We need a mount for a single swivel caster at the end of a mobile robot where the battery slides out; 400 a year. Measure from the robot's centreline, on top of the 3 mm steel floor plate.

The caster's axis is 150 out, and its mounting face 94 up, with four M8 at 61.5 along the robot and 51.5 across. Its plate is 77 × 67, longer along the robot. The wheel trails by 30 and sweeps an 80.5 radius; the floor plate has a 162 mm round opening for it. From 60 short of the caster's axis to the robot's end, the plate's edge is only 180 out, so the opening is open there. Two slots in the plate, 20.2 × 3.2, take weld tabs; they lie 76 out and 86.5 to either side of the axis. A steel beam, 3 thick and 56 high, stands on the plate along the robot with its outer face 60.5 out. The battery passes just inside it, so nothing may reach further in.

Expect 420 N upward, and up to 440 N along the floor when this wheel alone meets a sill at full drive. The mount must suit both sides of the robot. Indoors, dry.

The battery's way rules out a member right across the robot, so each caster gets a short channel of its own, tied to what stands beside it. It is 3 mm S235, laser cut, folded and welded. The inner end butts against the beam at 60.5 and the legs stand on the floor plate, so a push from a sill goes into both. The leg nearer the robot's end runs 10 past the plate's edge, and is welded to it over the other 119.5.

The channel is 176 wide over its legs. That leaves 170 inside, 4.5 clear of the wheel's sweep on each side. Legs 97 high set the mounting face at 94. It ends at 190, which is 6.5 past the caster's plate. One 20 mm tab under each leg fixes its place in the floor plate before welding.

Four 8 mm holes take pressed-in studs, so only nuts are turned from below. A 120 × 30 slot in the web stays 7.5 clear of the caster's plate, and each leg has an 84 × 52 window; both save weight. The part is symmetrical along the robot, so turned half round it serves the other side.

The model, in OpenSCAD:

```openscad
// Caster bracket. A short channel for one caster at the battery's end, welded to floor plate and beam; its top face is z = 0, and y is measured from the robot's centreline.

$fn = 96;

FLOOR_Z = 28;
FLOOR_T = 3;
FLOOR_TOP = FLOOR_Z + FLOOR_T;
CASTER_Y = 150;
CASTER_H = 125;
CASTER_BOLTS = [61.5, 51.5];
BRIDGE_W = 176;
BRIDGE_T = 3;
BRIDGE_R = 3;
BRIDGE_TOP = CASTER_H + BRIDGE_T;
BRIDGE_WINDOW_Z = 74;
BEAM_Y = 59;
BRACKET_YS = [BEAM_Y + BRIDGE_T / 2, 190];  // it starts at the beam's outer face, which leaves the battery's way free
BRACKET_WINDOW = [84, 52];
BRACKET_SLOT = [120, 30];
BRACKET_SLOT_Y = 94;
WELD_TAB = 20;
BRIDGE_TABS = 152;
BOTH = [1, -1];
eps = 0.01;

function corners(length, width, at = [0, 0]) =
    [for (i = BOTH, k = BOTH) [at[0] + i * length / 2, at[1] + k * width / 2]];

CASTER_SCREWS = corners(CASTER_BOLTS[0], CASTER_BOLTS[1], [0, CASTER_Y]);

inner = BRACKET_YS[0];
outer = BRACKET_YS[1];
foot = FLOOR_TOP - BRIDGE_TOP;

// A rectangle standing on y = 0, with its two lower corners rounded.
module round_bottom(width, depth, radius) {
    hull() {
        for (k = BOTH)
            translate([k * (width / 2 - radius), radius])
                circle(radius);
        translate([-width / 2, radius])
            square([width, depth - radius]);
    }
}

// A folded channel: the web's outer face lies on y = 0, the legs point to +y.
module u_section(width, depth, thickness, radius) {
    difference() {
        round_bottom(width, depth, radius + thickness);
        translate([0, thickness])
            round_bottom(width - 2 * thickness, depth, radius);
    }
}

// Circles of one diameter at the given places.
module holes(places, diameter) {
    for (p = places)
        translate(p)
            circle(d = diameter);
}

module slot(length, width) {
    hull()
        for (k = BOTH)
            translate([k * (length - width) / 2, 0])
                circle(d = width);
}

module rounded_rectangle(size, radius) {
    offset(r = radius)
        square([size[0] - 2 * radius, size[1] - 2 * radius], center = true);
}

module bracket() {
    difference() {
        union() {
            translate([0, inner, 0])
                rotate([-90, 0, 0])
                    linear_extrude(outer - inner)
                        u_section(BRIDGE_W, -foot, BRIDGE_T, BRIDGE_R);

            // weld tabs, rooted in the legs
            for (k = BOTH)
                translate([k * (BRIDGE_W - BRIDGE_T) / 2 - BRIDGE_T / 2,
                           BRIDGE_TABS / 2 - WELD_TAB / 2,
                           foot - (FLOOR_T - 1)])
                    cube([BRIDGE_T, WELD_TAB, FLOOR_T - 1 + eps]);
        }

        // caster screws and slot through the web
        translate([0, 0, -BRIDGE_T - eps])
            linear_extrude(BRIDGE_T + 2 * eps) {
                holes(CASTER_SCREWS, 8);
                translate([0, BRACKET_SLOT_Y])
                    slot(BRACKET_SLOT[0], BRACKET_SLOT[1]);
            }

        // window through both legs
        translate([0, (inner + outer) / 2, BRIDGE_WINDOW_Z - BRIDGE_TOP])
            rotate([90, 0, 90])
                linear_extrude(2 * BRIDGE_W, center = true)
                    rounded_rectangle(BRACKET_WINDOW, 20);
    }
}

bracket();
```
